Where a motor's coils turn round the ends of the stator, something must keep wire off steel and hold the turns in place. The same part serves both ends. Sizes in mm from the shaft's axis and the stack's end face.

- Stack: 35.9 across, bore 19, six teeth 4.4 wide with shoes inside 10.5 radius; two 1.6 holes at 16 radius, opposite each other, each behind a tooth.
- Coils of 0.65 wire in seven layers, needle-wound under tension, innermost turn at 11.05 radius. They stand 5.5 above the stack at the rear and 10.3 at the front, where the layers cross.
- Slots lined with 0.2 film, which stands 0.4 out of the stack at each end.
- The rotor inside is 18.2 across; the case around it is 35.4. At the front the coils reach into a recess in the flange, 33 across.
- At the rear, two 0.7 terminal pins per tooth, 1.6 either side of its centre line at 16.1 radius, pressed in 3 deep; four ribs on each pin, 0.07 proud, cut into the hole's wall. They carry a small ring board 6.4 above the stack.
- Winding cut-out at 120 °C; varnished after winding.
- 3,000 a year.

Six teeth, each with a lip, a post and fine holes, make this a moulding. PA6 with 30% glass stays stiff under the wire's pull and bears the heat. The mould parts at the face that lies on the stack, and lips and posts have 1° of draft.

The plate repeats the stack's teeth and slots, 1.2 thick. Its outside of 34.8 clears the case, and its bore of 19.2 stays behind the steel's. The edges over which the wire bends are rounded to R0.8, to spare the enamel. The rounding starts at 10.5 radius, the back of the lip, because the innermost turn reaches in to 10.725. If it started at 10.9, where the fillet between shoe and tooth ends, that turn would reach 0.175 past it and bend over a square corner, which can nick it.

On each tooth a lip 4.4 high keeps the turns out of the rotor's bore, and a post 4.5 high stops them from spreading outwards. At the front the two reach only the lowest three of the seven layers; the turns above are held by the wire's tension alone until the varnish has set. One that slips can set in the rotor's way or against the flange. So until then a PTFE-coated steel fixture must stand over the front turns: a plug of 18.9 in the bore, as long as the turns are high, and round them a ring of 32.5 bore that rests on the posts. The post is 5.2 wide and 1.95 thick, enough for two pin holes with about half a millimetre of wall. The holes stop inside the post, clear of the steel.

Two pegs of 1.5, 1.4 long, locate the part in the stack until the coils trap it.

The part in build123d (millimetres):

```python
"""End insulator. It lies on the stack with z = 0. Lips and posts keep the end turns in; at the rear the posts hold the terminal pins."""

import math
from build123d import *

STATOR_BORE = 19
SLOTS = 6
TOOTH_W, SHOE_V, SLOT_OPEN, YOKE_V, SLOT_APEX, SLOT_FLOOR_R, SLOT_R = 4.4, 10.5, 2, 15.7, 16.9, 12, 0.4
PIN_R = 16
PIN_D = 1.5
PIN_L = 1.4
CAP_T, CAP_R, INSULATOR_D, INSULATOR_BORE, DRAFT = 1.2, 0.8, 34.8, 19.2, 1
LIP_V, LIP_W, LIP_H, FOOT_R = 9.62, 6, 4.4, 0.3
POST_V, POST_W, POST_BEVEL, POST_H = (15.2, 17.15), 5.2, 0.7, 4.5
TERMINAL_U, TERMINAL_V, TERMINAL_D, TERMINAL_IN = 1.6, 16.1, 0.7, 3  # two pins in each rear post take the coil's ends
TERMINALS = [(side * TERMINAL_U, TERMINAL_V) for side in (1, -1)]
DOWN = (Align.CENTER, Align.CENTER, Align.MAX)


def turned(u, v, angle):
    a = math.radians(angle)
    return u * math.cos(a) - v * math.sin(a), u * math.sin(a) + v * math.cos(a)


def on_tooth(k, across, out):
    """A point beside tooth k, which points along +u for k = 0."""
    return turned(across, out, k * 360 / SLOTS - 90)


def rounded_outline(corners):
    """A face through corners (u, v, radius)."""
    with BuildSketch() as outline:
        with BuildLine():
            Polyline([c[:2] for c in corners], close=True)
        make_face()
        for u, v, radius in corners:
            if radius:
                fillet(outline.vertices().sort_by_distance((u, v, 0))[0], radius)
    return outline.sketch


def mirrored(half):
    """The corners of a symmetric outline, anticlockwise, from those of its +u half."""
    return half + [(-u, v, r) for u, v, r in half[::-1] if u]


def slot_corners(mouth=STATOR_BORE / 2 - 1):
    """One slot, which lies along +v; it opens into the bore and ends at v = mouth."""
    pitch = math.radians(180 / SLOTS)
    beside = lambda across, out: turned(-across, out, -180 / SLOTS)
    tip = (SHOE_V * math.sin(pitch) - SLOT_OPEN / 2) / math.cos(pitch)
    return mirrored([(SLOT_OPEN / 2, mouth, 0), (*beside(tip, SHOE_V), SLOT_R), (*beside(TOOTH_W / 2, SHOE_V), SLOT_R),
                     (*beside(TOOTH_W / 2, YOKE_V), SLOT_R), (0, SLOT_APEX, SLOT_FLOOR_R)])


def core_section(outside, bore):
    """Yoke and teeth; tooth 0 points along +u."""
    with BuildSketch() as section:
        Circle(outside / 2)
        Circle(bore / 2, mode=Mode.SUBTRACT)
        with PolarLocations(0, SLOTS):
            add(rounded_outline(slot_corners()), mode=Mode.SUBTRACT)
    return section.sketch


(inner, outer), side = POST_V, POST_W / 2
with BuildPart() as insulator:
    extrude(core_section(INSULATOR_D, INSULATOR_BORE), amount=CAP_T)
    with BuildSketch(Plane.YZ.offset(SHOE_V)):  # from the back of the lip, so that the innermost turn is spared too
        with Locations((0, CAP_T)):
            Rectangle(TOOTH_W + CAP_R, 2 * CAP_R)
        RectangleRounded(TOOTH_W, 2 * CAP_T, CAP_R, mode=Mode.SUBTRACT)
    rounding = extrude(amount=inner - FOOT_R - SHOE_V, mode=Mode.PRIVATE)
    with PolarLocations(0, SLOTS):
        add(rounding, mode=Mode.SUBTRACT)  # the wire bends over these edges
    with BuildSketch(Plane.XY.offset(CAP_T)), PolarLocations((LIP_V + SHOE_V) / 2, SLOTS):
        Rectangle(SHOE_V - LIP_V, LIP_W)
    extrude(amount=LIP_H - CAP_T, taper=DRAFT)
    with BuildSketch(Plane.XY.offset(CAP_T)), PolarLocations(0, SLOTS, -90):
        add(rounded_outline(mirrored([(side - POST_BEVEL, inner, FOOT_R), (side, inner + POST_BEVEL, FOOT_R), (side, outer, FOOT_R)])))
    extrude(amount=POST_H - CAP_T, taper=DRAFT)
    with Locations(*[(*on_tooth(k, *place), POST_H) for k in range(SLOTS) for place in TERMINALS]):
        Hole(TERMINAL_D / 2, TERMINAL_IN)
    with PolarLocations(PIN_R, 2):
        Cylinder(PIN_D / 2, PIN_L, align=DOWN)

result = insulator.part
```
